- The rear part of a field carrier's loading deck; fruit trays slide and stand on it.
- Datum: middle of the deck's rear edge; x right, y forward.
- It lies on 50 mm wide tubes across the machine at y = 365, 800 and 1,220, and along it at x = ±845. Two short tubes at x = ±330 and 8 mm ribs at x = ±900 reach back to y = 75.
- M6 countersunk screws enter the tubes at (±330, 115), (±250 and ±495, 365), (±250 and ±495, 800), and (±845, 540, 860 and 1,160).
- A stop button's bracket hangs from M6 screws at (80, 90) and (120, 90).
- The front board starts at y = 1,221. Roof posts, 30 mm square, stand at (±490, 1,220).
- Leaf hinges limit the width to x = ±965.7, at the level of the board's underside.
- Load: up to 100 kg on one 600 × 400 mm tray.
- Rain, mud and washing down. 30 a year.

Trays need a flat, closed surface that survives wet fruit and washing. I use 12 mm plywood with a phenolic film on both faces, routed to shape, with the cut edges varnished.

The thickness follows from the largest clear span, 610 mm between the two short rear tubes. A 100 kg tray spread over it gives 981 N × 610 mm / 8 = 75 N m. Over the tray's 400 mm of depth that is 7.8 MPa, which leaves ample reserve for knocks and swollen edges.

The board is 1,924 mm wide and ends at y = 1,219. That leaves a 2 mm seam over the crossmember, so both boards are carried at the joint. Two notches, 36 mm wide and 17 mm deep, clear the posts by 3 mm.

The leaf hinges set the width. A board of 1,930 mm clears them by only 0.7 mm a side. Plywood swells by about 0.015% for each per cent of moisture, so ten per cent more adds 1.4 mm a side and presses such a board against them. At 1,924 mm there is 3.7 mm a side, which takes up the swelling. I ask the front board's designer for the same width, so that the edges line up.

All 18 screw holes are 7 mm with a 90° countersink, so that no head catches a sliding tray.

The part in CadQuery (millimetres):

```python
"""Rear deck board."""

import cadquery as cq

SIDES = (1, -1)  # right, left
DECK_W = 1924  # leaves 3.7 a side to the leaf hinges, as plywood swells when wet
DECK_L = 1880
PLY = 12
TUBE = 50
REAR_Y, MIDDLE_Y, POST_Y, FRONT_Y = 365, 800, 1220, 1580  # middles of the tubes across the machine
RAIL_X = 845
OUTRIGGER_X = 330
OUTRIGGER_SCREW = 225
OUTRIGGER_ROOTS = [(s * OUTRIGGER_X, REAR_Y - TUBE / 2, -1) for s in SIDES] + [(x, FRONT_Y + TUBE / 2, 1) for x in (RAIL_X, -RAIL_X, 0)]  # x, y, way
CROSS_SCREW_XS, RAIL_SCREW_YS = (-495, -250, 250, 495), (540, 860, 1160, 1280)
HATCH_SCREW = (300, FRONT_Y - 10)
SEAM = 2
FRONT_SCREWS = [(s * x, y) for s in SIDES for x, y in (HATCH_SCREW, (CROSS_SCREW_XS[-1], FRONT_Y))]
END_BUTTON_X = 100
END_BUTTON_IN = 15
BUTTON_SCREWS = [(s * 20, -75) for s in SIDES]
POST_X = 490
POST = 30

DECK_NUTS = {**{f"{name} crossmember": [(x, y) for x in CROSS_SCREW_XS] for name, y in (("Rear", REAR_Y), ("Middle", MIDDLE_Y))}, "Front crossmember": FRONT_SCREWS,
             "Side rail": [(s * RAIL_X, y) for s in SIDES for y in RAIL_SCREW_YS],
             "Outrigger": [(x, y + k * OUTRIGGER_SCREW) for x, y, k in OUTRIGGER_ROOTS]}
DECK_SCREWS = sorted(sum(DECK_NUTS.values(), []), key=lambda p: p[::-1])
END_BUTTONS = ((END_BUTTON_IN, -1), (DECK_L - END_BUTTON_IN, 1))  # y and way of the rear and the front stop button
DECK_HOLES = DECK_SCREWS + [(END_BUTTON_X + aside, y + k * back) for y, k in END_BUTTONS for aside, back in BUTTON_SCREWS]
REAR_DECK_HOLES = [p for p in DECK_HOLES if p[1] < POST_Y]
SCREW_HOLE, SCREW_SINK = 7, 13.44  # countersinks to ISO 10642
NOTCH = POST + 6

notches = (
    cq.Workplane("XY")
    .pushPoints([(s * POST_X, POST_Y) for s in SIDES])
    .rect(NOTCH, NOTCH)
    .extrude(PLY)
    .edges("|Z")
    .fillet(7)
)

result = (
    cq.Workplane("XY")
    .box(DECK_W, POST_Y - SEAM / 2, PLY, centered=(True, False, False))
    .edges("|Z")
    .fillet(3)
    .cut(notches)
    .copyWorkplane(cq.Workplane("XY", origin=(0, 0, PLY)))
    .pushPoints(REAR_DECK_HOLES)
    .cskHole(SCREW_HOLE, SCREW_SINK, 90)
)
```
